- Joins an air gripper to the round socket at the end of a robot arm, so that the gripper comes off quickly and goes back only one way round.
- Datum: floor of the socket, on the tool axis; angles as seen from the gripper.
- Socket: bore 41 mm, 10 mm deep, wall 1.5 mm. Two M3 screws enter through the wall, 5 mm above the floor, at -45° and 105°.
- Gripper end face: two M5 threads, 10 mm deep, on a 32 mm circle at 0° and 180°; centring recess 21 mm across and 3 mm deep; body 42 × 27.6 mm, with its air ports in the long side at 90°.
- The gripper must seat on this part, and not on the socket's rim.
- Loads: 3.3 N m about the axis at peak, and 121 N sideways at the fingertips, 128 mm from the datum, with the arm stretched out; more when it is folded.
- Indoors, dry. 20 a year.

Round socket, round recess: this is a lathe part, turned from 6061 bar with both diameters on one axis. The body is 40.97 mm across for the 41 mm bore, and a 20.97 mm spigot, 2.5 mm high, centres the gripper.

The body is 10.5 mm high in a socket 10 mm deep, so the gripper's face seats on the plate with 0.5 mm to spare above the rim.

The two M5 screws go in from the socket side. Their heads lie in notches 6.5 mm deep, milled in from the edge, which leaves 4 mm under each head. The plate therefore stays on the gripper, and only two M3 screws in the rim have to be undone.

Those take the roll torque: 3.3 N m / 20.5 mm = 161 N, or about 80 N each. They stand 150° apart, so the gripper can't go back half a turn out while the plate is on it. The plate itself fits the gripper both ways round: at the build, its M3 thread at 105° goes to the side with the air ports. The socket's depth takes the side push; that is to be tested.

The part in CadQuery (millimetres):

```python
"""Gripper plate. It stays on the gripper, which then comes off by two screws.

Z runs along the tool axis toward the gripper, and the socket's floor is at Z = 88. The part with the socket is called the adapter.
"""

import math
import cadquery as cq

PITCH = {2.5: 0.45, 3: 0.5, 4: 0.7, 5: 0.8, 6: 1.0}
CLEAR = {2.5: 2.9, 3: 3.4, 4: 4.5, 5: 5.5, 6: 6.6}
RUN_OUT = 3  # pitches of drilled hole under a blind thread
DRILL_POINT = 140
LEAD_IN = 0.5
FIT = 0.03  # comes off each pilot that enters an H7 bore

ADAPTER_END = 98
ADAPTER_BORE = 41
ADAPTER_FLOOR = 88
GRIPPER_TOP = 98.5
GRIPPER_BOLT_CIRCLE, GRIPPER_BOLT_COUNT, GRIPPER_BOLT_M, GRIPPER_BOLT_FIRST = 32, 2, 5, 0
GRIPPER_RECESS_D = 21
GRIPPER_RECESS = 3
GRIPPER_SCREW_SEAT, GRIPPER_NOTCH_W, GRIPPER_PLATE_THREAD = 94.5, 9.5, 8  # the heads lie in notches of the gripper plate
ADAPTER_SCREWS = (-45, 105)  # not opposite, so that the gripper goes on one way only


def point_length(d):
    return d / 2 / math.tan(math.radians(DRILL_POINT / 2))


def tap_drill(m, pitch=None):
    return round(m - (pitch or PITCH[m]), 2)


def blind_thread(m, depth, start):
    """A threaded hole to cut, along X from the start toward the Z axis."""
    drill = tap_drill(m)
    thread_end = start - depth
    drill_end = thread_end - RUN_OUT * PITCH[m]
    return (
        cq.Workplane("XY")
        .polyline([
            (start, 0),
            (start, m / 2),
            (thread_end, m / 2),
            (thread_end, drill / 2),
            (drill_end, drill / 2),
            (drill_end - point_length(drill), 0),
        ])
        .close()
        .revolve(360, (0, 0, 0), (1, 0, 0))
    )


GRIPPER_SPIGOT_END = GRIPPER_TOP + GRIPPER_RECESS - 0.5

plate = (
    cq.Workplane("XY", origin=(0, 0, ADAPTER_FLOOR))
    .circle((ADAPTER_BORE - FIT) / 2)
    .extrude(GRIPPER_TOP - ADAPTER_FLOOR)
    .faces("<Z").edges().chamfer(LEAD_IN)
    .faces(">Z").edges().chamfer(0.3)
)
spigot = (
    cq.Workplane("XY", origin=(0, 0, GRIPPER_TOP))
    .circle((GRIPPER_RECESS_D - FIT) / 2)
    .extrude(GRIPPER_SPIGOT_END - GRIPPER_TOP)
    .faces(">Z").edges().chamfer(0.3)
)
gripper_notches = (
    cq.Workplane("XY", origin=(0, 0, ADAPTER_FLOOR))
    .polarArray(GRIPPER_BOLT_CIRCLE / 2 + GRIPPER_NOTCH_W / 2, 0, 360, GRIPPER_BOLT_COUNT)
    .slot2D(2 * GRIPPER_NOTCH_W, GRIPPER_NOTCH_W)
    .extrude(GRIPPER_SCREW_SEAT - ADAPTER_FLOOR)
)
bolt_holes = (
    cq.Workplane("XY", origin=(0, 0, GRIPPER_SCREW_SEAT))
    .polarArray(GRIPPER_BOLT_CIRCLE / 2, GRIPPER_BOLT_FIRST, 360, GRIPPER_BOLT_COUNT)
    .circle(CLEAR[GRIPPER_BOLT_M] / 2)
    .extrude(GRIPPER_TOP - GRIPPER_SCREW_SEAT)
)
rim_thread = blind_thread(3, GRIPPER_PLATE_THREAD, ADAPTER_BORE / 2).translate((0, 0, (ADAPTER_FLOOR + ADAPTER_END) / 2))

body = plate.union(spigot).cut(gripper_notches).cut(bolt_holes)
for angle in ADAPTER_SCREWS:
    body = body.cut(rim_thread.rotate((0, 0, 0), (0, 0, 1), angle))

result = body
```
